The window of a hinged guard door on a robot cabinet. People watch through it, lean on it and knock it with bags.

- Door frame: four slotted bars round a clear opening 584 mm wide and 803 high.
- Slots: 8.2 mm wide, 12.2 deep, in the middle of each bar. The frame is screwed together round the pane.
- The pane rests on the lower slot's floor; foam pads centre it sideways.
- It must not shatter if a 20 g part is thrown at it, or a hand strikes it.
- Temperature 10 to 35 °C.
- Needed: 20 a year.

Not shattering decides the material: polycarbonate, 8 mm thick. Acrylic of that thickness would be cheaper, but it breaks into pieces under a hard knock.

The pane is a plain rectangle, 605 x 824 mm. Sideways it stands 10.5 mm into each slot. Upright it rests 12.2 mm deep at the bottom and still has 8.8 mm in the top slot, so a push cannot easily spring it out.

Above it 3.4 mm stay free. Over 25 °C the height grows 824 x 65e-6 x 25 = 1.3 mm, so it never presses the frame apart.

The sheet may be up to 8.4 mm thick as delivered. A router takes the outer 13 mm down to 7.8 on one face, just wider than the slot is deep. The step therefore shows as a line less than 5 mm wide, at the top edge most. There are no holes, from which cracks could start.

The part in build123d (millimetres):

```python
"""Door pane."""

from build123d import *

CUT = Mode.SUBTRACT
DEPTH = 750
HEIGHT = 1860
DECK = 891
BAR = 40
RAIL_H = 80
IN_Y = DEPTH / 2 - BAR
PANE_T = 8
PANE_IN = 10.5
PANE_RIM = (13, 7.8)  # width and thickness of the rim that stands in the slots
ROOF = HEIGHT - RAIL_H
HIGH_H = ROOF - DECK
GAP_ROUND = 3
DOOR_W = 2 * (IN_Y - GAP_ROUND)


def slab(length, width, z0, z1, r=0, x=0, y=0):
    with BuildPart() as part:
        with BuildSketch(Plane.XY.offset(z0)):
            with Locations((x, y)):
                RectangleRounded(length, width, r) if r else Rectangle(length, width)
        extrude(amount=z1 - z0)
    return part.part


DOOR_H = HIGH_H - 2 * GAP_ROUND
DOOR_PANE_X = DOOR_W / 2 - BAR + PANE_IN
sheet = slab(2 * DOOR_PANE_X, DOOR_H - 2 * (BAR - PANE_IN), -PANE_T / 2, PANE_T / 2)

box, (rim, t) = sheet.bounding_box(), PANE_RIM
with BuildPart() as pane:
    add(sheet)
    with BuildSketch(Plane.XY.offset(box.max.Z)), Locations((box.center().X, box.center().Y)):
        Rectangle(box.size.X, box.size.Y)
        Rectangle(box.size.X - 2 * rim, box.size.Y - 2 * rim, mode=CUT)
    extrude(amount=t - PANE_T, mode=CUT)

result = pane.part
```
